The shoulder housing of a robot arm is open at one end for its brake, encoder and wiring, and this part closes it against rain and also carries the camera mast. Seen from outside with the joint's axis as origin, the housing's rim is 96 wide, flat at −49 below and at +51 above, with a 29 mm bevel at each upper corner; it has M4 threads at (±31.1, 31.1), (−44, 0), (±42, −44.5) and (0, −44.5), and is hollow over 80 mm in the middle. The mast's foot stands against the outside with M5 threads at x = 14 and 30, y = −5 and 15. A branch may push the camera with 50 N, 260 above those threads, and a steady picture matters; 40 covers are needed a year.

A knock on the mast bends this plate by 50 × 0.26 = 13 N m, and that, more than keeping the rain out, decides its thickness. Taken as a strip 96 wide, a 5 mm plate sees 33 MPa. A 3 mm sheet would still hold at about 90 MPa, but it would flex 4.6 times as much and shake the picture.

The plate stays flat and so is cut by laser from 6061, with no fold and no pocket. Its outline follows the housing's rim, with the lower corners rounded by 3 and the bevels by 6. Six 4.5 mm holes match the rim's threads. The plate is bedded on liquid gasket, since metal on metal alone would let the rain in.

The mast's four screws go through from inside into the foot, so the foot needs no flange for screw heads outside, and nobody can undo the foot without opening the shoulder. Their 5.5 mm holes lie over the hollow, where the screw heads have room. Black anodising protects the cut edges too.

The part in build123d (millimetres):

```python
"""Shoulder cover. It carries the mast."""

import math
from types import SimpleNamespace
from build123d import *

def polar(radius, angle):
    return radius * math.cos(math.radians(angle)), radius * math.sin(math.radians(angle))


TURRET_X = 212
SHOULDER_Z = 397
NECK_TOP = 348
SHOULDER_TOP, SHOULDER_BEVEL = 51, 29  # the housing's flat top above the axis
SHOULDER_COVER_T = 5
BEARINGS = {"6701": (12, 18, 4), "6800": (10, 19, 5), "6802": (15, 24, 5), "6804": (20, 32, 7), "6805": (25, 37, 7), "6810": (50, 65, 7), "MR128": (8, 12, 3.5)}
GREASE_WALL = 1.5  # between reducer and motor
CAP_LAND = 1.5


def joint_sizes(**sizes):
    """The sizes of one strain wave joint. Its z runs from the hub's face to the rear."""
    j = SimpleNamespace(**sizes)
    j.pilot, j.rear = BEARINGS[j.pilot_name], BEARINGS[j.rear_name]
    j.bearing_end = j.hub_t + j.bearing[2]
    j.cap_end = j.hub_t + 2
    j.land = round(j.bearing[0] + 0.32 * (j.bearing[1] - j.bearing[0]))
    j.thread, j.nut_end = j.bearing[0] - 1, j.flex_z - 0.3
    j.spline_end = j.spline_z + j.spline_t
    j.face, j.wall_end = j.spline_end - 2, j.spline_end + GREASE_WALL
    j.wave_hub, j.wall_seal_z = j.wall_seal[0], j.spline_end + 0.5
    j.through_spline = j.bolt_pcd == j.spline_pcd  # else the circular spline has screws of its own
    j.gasket_room = j.nose - 2 * CAP_LAND * j.through_spline
    j.brake_pilot = j.rear[1] + 4
    j.washer_end = j.flex_z + 2 * j.flex_t
    j.pilot_z = j.washer_end + j.boss_screw[0] + 1
    j.stack_z = j.spline_z + j.wave_t + 2
    j.stack_end = j.stack_z + j.stack
    j.plate_z = j.stack_end + 6
    j.brake_z = j.plate_z + 4.5
    j.encoder_z = j.brake_z + j.brake_t
    j.end = j.encoder_z + 7
    j.lead_r = j.brake_d / 2 + 4
    j.brake_socket, j.encoder_socket = ((plug, (*polar(j.brake_d / 2, j.lead_angle), z), (*polar(1, j.lead_angle), 0), (*polar(1, j.lead_angle + 90), 0)) for plug, z in (("JST GH 2", j.brake_z + 7.5), ("JST GH 4", j.encoder_z + 3.3)))
    return j


LARGE = dict(drum=96, nose=86, step=35, hub_d=50, hub_t=12, link_pcd=38, link_screw=5, dowel=(5, 12), bearing=(40, 65, 10), seal=(50, 60, 5), cap_z=4, screw=4, boss_screw=(6, 20), screws=8,
             flex_z=26, flex_t=4.5, cup=63.5, boss=40, boss_bore=20, boss_pcd=30, spline=85, spline_pcd=75, bolt_pcd=75, bolts=12, spline_z=48, spline_t=10, wave_t=15, wave_bore=22,
             tube=12, tube_bore=9, pilot_name="6701", rear_name="6804", stator=60, gap=43, rotor_bore=33, room=80, plate_pcd=74, brake_d=56, brake_t=13, brake_pcd=48, brake_bore=18, lead_angle=-35,
             wall_seal=(30, 37, 4))
SHOULDER = joint_sizes(**LARGE, stack=30, back=150, ratio=160)
ELBOW = joint_sizes(**LARGE, stack=16, back=123, ratio=160)  # the turret has it too
SHOULDER_CHIN = SHOULDER_Z - NECK_TOP
MAST_X = 172
MAST_FOOT_Z = 385
MAST_FOOT_SCREWS = [(x, z) for x in (10, 26) for z in (7, 27)]
CLEAR = {2.5: 2.9, 3: 3.4, 4: 4.5, 5: 5.5, 6: 6.6, 8: 9}
CZ = Vector(0, 0, 1)
HIGH = (Align.CENTER, Align.CENTER, Align.MAX)


def level(points, z, at=(0, 0)):
    return [(at[0] + x, at[1] + y, z) for x, y in points]


def outline(corners):
    """A flat shape from corners (x, y) or (x, y, radius)."""
    spots, legs = [Vector(*c[:2]) for c in corners], []
    for k, (corner, p) in enumerate(zip(corners, spots)):
        back, on = (spots[k - 1] - p).normalized(), (spots[(k + 1) % len(spots)] - p).normalized()
        radius, half = corner[2] if len(corner) > 2 else 0, math.acos(back.dot(on)) / 2
        legs.append([p + back * radius / math.tan(half), p + (back + on).normalized() * radius * (1 / math.sin(half) - 1), p + on * radius / math.tan(half)] if radius else [p])
    edges = []
    for leg, following in zip(legs, legs[1:] + legs[:1]):
        edges += [Edge.make_three_point_arc(*leg)] if len(leg) > 1 else []
        edges += [Edge.make_line(leg[-1], following[0])] if (leg[-1] - following[0]).length > 1e-6 else []
    face = Face(Wire(edges))
    return face if face.normal_at().Z > 0 else -face


def raise_up(shape, z0, z1, mode=Mode.ADD, plane=Plane.XY):
    extrude(plane.offset(z0) * shape, z1 - z0, dir=plane.z_dir, mode=mode)


def mouths(points, into):
    return [Location(Plane(p, z_dir=-into)) for p in points]


def drill(points, into, diameter, depth):
    with Locations(*mouths(points, into)):
        Cylinder(diameter / 2, depth, align=HIGH, mode=Mode.SUBTRACT)


COVER_PCD = (ELBOW.drum + ELBOW.room) / 2
SHOULDER_COVER_SCREWS = [polar(COVER_PCD / 2, a) for a in (45, 135, 180)] + [(x, 4.5 - SHOULDER_CHIN) for x in (-42, 0, 42)]


def shoulder_outline(corner=0):
    """Flat on top, with a broad bevel to each side."""
    half = SHOULDER.drum / 2
    side = [(half, -SHOULDER_CHIN, corner), (half, SHOULDER_TOP - SHOULDER_BEVEL, 6), (half - SHOULDER_BEVEL, SHOULDER_TOP, 6)]
    return outline(side + [(-x, y, r) for x, y, r in reversed(side)])


MAST_FOOT_HOLES = [(TURRET_X - MAST_X - x, MAST_FOOT_Z + z - SHOULDER_Z) for x, z in MAST_FOOT_SCREWS]

with BuildPart() as cover:
    raise_up(shoulder_outline(3), 0, SHOULDER_COVER_T)
    drill(level(SHOULDER_COVER_SCREWS, 0), CZ, CLEAR[4], SHOULDER_COVER_T)
    drill(level(MAST_FOOT_HOLES, 0), CZ, CLEAR[5], SHOULDER_COVER_T)

result = cover.part
```
